- Closes the back of a robot arm's joint over its driver board, and comes off whenever someone needs the plugs.
- Datum: centre of the housing's rim, z along the joint's axis and outward; 0° toward the housing's side port.
- The rim is 116 mm across outside and 106 inside. Its plane is tilted by 17°, high at 0°.
- A foam gasket 2 mm thick lies on the rim and seals when pressed to 1.4 mm.
- Three standoffs with M3 threads stand at 60°, 180° and 300° on a 92.6 mm circle, their tops at z = 9.1.
- The board is 103 mm across with its top at z = −2.9; plugs rise to z = 2.3.
- Kitchen dust and splashes, IP54; knocks against furniture.
- Twelve a year.

Twelve caps a year do not pay for a mould, so I sinter them in PA12 and dye them. Powder printing also makes the tilted rim and the inner bosses without draft or cores.

The shell is 2.5 mm thick. Its edge lands on the outer half of the gasket. Three bosses, 9.5 mm across, reach down to the standoffs and stop there. The standoffs therefore set the gasket's squeeze, however hard the screws are pulled.

Each screw head sits in a 6.5 mm pocket with 3 mm of nylon under it, so nothing stands out to catch on furniture. The dome rises 21.4 mm and its levels flatten from 17° at the rim to 3° near the top, which leaves the top nearly level. The pockets lie on its shoulder, where the ground falls outward by about 12° at 60° and 300° and by 30° at 180°; even there the heads stay 2 mm below it. A bead, 3 mm high, runs round the edge. It rises square to the tilted rim, so it is 0.7 mm proud at its foot and up to 1.7 mm at its top, at 180°.

The screws' holes lie inside the gasket. With dry heads the cap would miss IP54 there: a splash that stands in a pocket would have only a steel head on rough nylon between it and the board. So I set each head on a ring of silicone sealant, of the neutral-cure kind, which gives off no acid to corrode the board. The ring is renewed whenever the cap comes off, and then has a day to cure before the arm goes back among splashes.

The part in CadQuery (millimetres):

```python
"""Large cap. z = 0 is the joint's output face; the brief's datum, the centre of the rim, lies at z = 111.5. x points to the side port."""

import math
import cadquery as cq

CLEAR = {2: 2.4, 2.5: 2.9, 3: 3.4, 4: 4.5, 5: 5.5, 6: 6.6, 8: 9}
CAP_HEAD = {2: 3.8, 2.5: 4.5, 3: 5.5, 4: 7, 5: 8.5, 6: 10, 8: 13}
RIM_SLANT = 17
GASKET_GAP = 1.4
CAP_BEAD = (0.7, 3)  # how far the rim of a cap stands out, and its height
RADIUS = 58
RIM = 111.5
CAP = 21.4
CAP_WALL = 2.5
PLATE = (82, 89)
POST = (3, 18, 12)
POST_CIRCLE = 92.6
POST_ANGLES = (60, 180, 300)
BOARD = 1.6
CAP_ROWS = ((1, 0, 17), (0.985, 0.36, 12.5), (0.945, 0.68, 8), (0.87, 0.9, 4.5), (0.76, 1, 3))  # radius, rise, slant


def sin(degrees):
    return math.sin(math.radians(degrees))


def cos(degrees):
    return math.cos(math.radians(degrees))


def rim_plane(rise=0, slant=RIM_SLANT):
    return cq.Plane(origin=(0, 0, RIM + rise), xDir=(cos(slant), 0, sin(slant)), normal=(-sin(slant), 0, cos(slant)))


def slanted_circle(radius, rise=0, slant=RIM_SLANT):
    return cq.Workplane(rim_plane(rise, slant)).ellipse(radius / cos(slant), radius)


BOARD_HEIGHT = PLATE[1] + POST[1]
CAP_SEAT = BOARD_HEIGHT + BOARD + POST[2]
CAP_LIFT = GASKET_GAP / cos(RIM_SLANT)


def cap_body(wall=0):
    rows = [(RADIUS * r - wall, CAP_LIFT + (CAP - wall) * rise - (0.2 if wall and not rise else 0), slant) for r, rise, slant in CAP_ROWS]
    return cq.Workplane(obj=cq.Solid.makeLoft([slanted_circle(*row).val() for row in rows]))


d = POST[0]
seats = [(POST_CIRCLE / 2 * cos(a), POST_CIRCLE / 2 * sin(a)) for a in POST_ANGLES]
pillars = (
    cq.Workplane("XY", origin=(0, 0, CAP_SEAT))
    .pushPoints(seats)
    .circle(CAP_HEAD[d] / 2 + 2)
    .extrude(CAP)
)
room = cap_body(CAP_WALL).cut(pillars)

result = (
    cap_body()
    .union(slanted_circle(RADIUS + CAP_BEAD[0], CAP_LIFT).extrude(CAP_BEAD[1]))
    .cut(room)
    .copyWorkplane(cq.Workplane("XY", origin=(0, 0, CAP_SEAT + 30)))
    .pushPoints(seats)
    .cboreHole(CLEAR[d], CAP_HEAD[d] + 1, 27, 30)  # each head is set on silicone sealant, as the holes lie inside the gasket
)
```
